Each leg of a walking toy hangs on a crank gear by one pin, and this is that pin. The leg's eye swings on it at 1,240 turns a minute and rocks by up to 5°.

Take the top of the crank's boss as zero. Below it, an acetal hole 1.27 mm across runs 3.2 mm down to the gear's running face, where nothing may stick out. Above it lies the eye: bore 1.9 mm, 2.05 mm thick at the bore's axis, polycarbonate. From that axis its underside rises 0.15 mm to the inner end, 2.15 mm away, and its top falls 0.15 mm over the first 2.4 mm toward the foot, so it can rock foot upward. A fixed cover passes 2.8 mm above zero.

With the leg jammed in mid-push and the motor stalled, the eye pushes sideways with 1.9 N. Upside down, the pin must also keep the leg on. Light silicone grease, indoor use. It goes in from above at the bench and never comes out. 1.8 million a year.

At 1.8 million a year, a stepped pin with a head is work for a cold header: C10C steel, then nickel plating against rust.

The shank is 1.3 mm, knurled, for a press fit in the 1.27 mm hole. It goes 2.8 mm deep and stays 0.4 mm short of the running face.

Above it, a 1.7 mm journal forms a shoulder that seats on the boss, so the press cannot clamp the leg. The journal is 2.2 mm long for a 2.05 mm eye. Together with the eye's sloping faces and 0.2 mm of play in the bore, that leaves the eye room to rock.

The head is 3.3 mm wide, well over the 1.9 mm bore, and only 0.4 mm thick, so it passes 0.2 mm under the cover. Strength isn't critical: 1.9 N at 1.1 mm above the boss puts about 10 MPa into the shank.

The model, in CadQuery:

```python
"""Leg pin, head up. The origin is under the head, 2.2 mm above the top of the crank's boss."""

import cadquery as cq

PLAY = 0.15  # of the eye between boss and head; the moulded eye holds 0.1
ROOT_THICK = 1.9
EYE_RELIEF = 0.15  # the eye's inner half is cocked, and rocks between boss and head
PIN_D, PIN_LENGTH, PIN_POINT = 1.7, 5.0, 0.15
PIN_SHANK_D = 1.3
PIN_JOURNAL = ROOT_THICK + EYE_RELIEF + PLAY  # its shoulder seats on the crank and leaves the leg room to rock
PIN_HEAD_D, PIN_HEAD, PIN_HEAD_R = 3.3, 0.4, 0.25

result = (
    cq.Workplane("XY")
    .circle(PIN_SHANK_D / 2)
    .extrude(-PIN_LENGTH)
    .faces("<Z")
    .edges()
    .chamfer(PIN_POINT)
    .union(cq.Workplane("XY").circle(PIN_D / 2).extrude(-PIN_JOURNAL))
    .union(
        cq.Workplane("XY")
        .circle(PIN_HEAD_D / 2)
        .extrude(PIN_HEAD)
        .faces(">Z")
        .edges()
        .fillet(PIN_HEAD_R)
    )
)
```
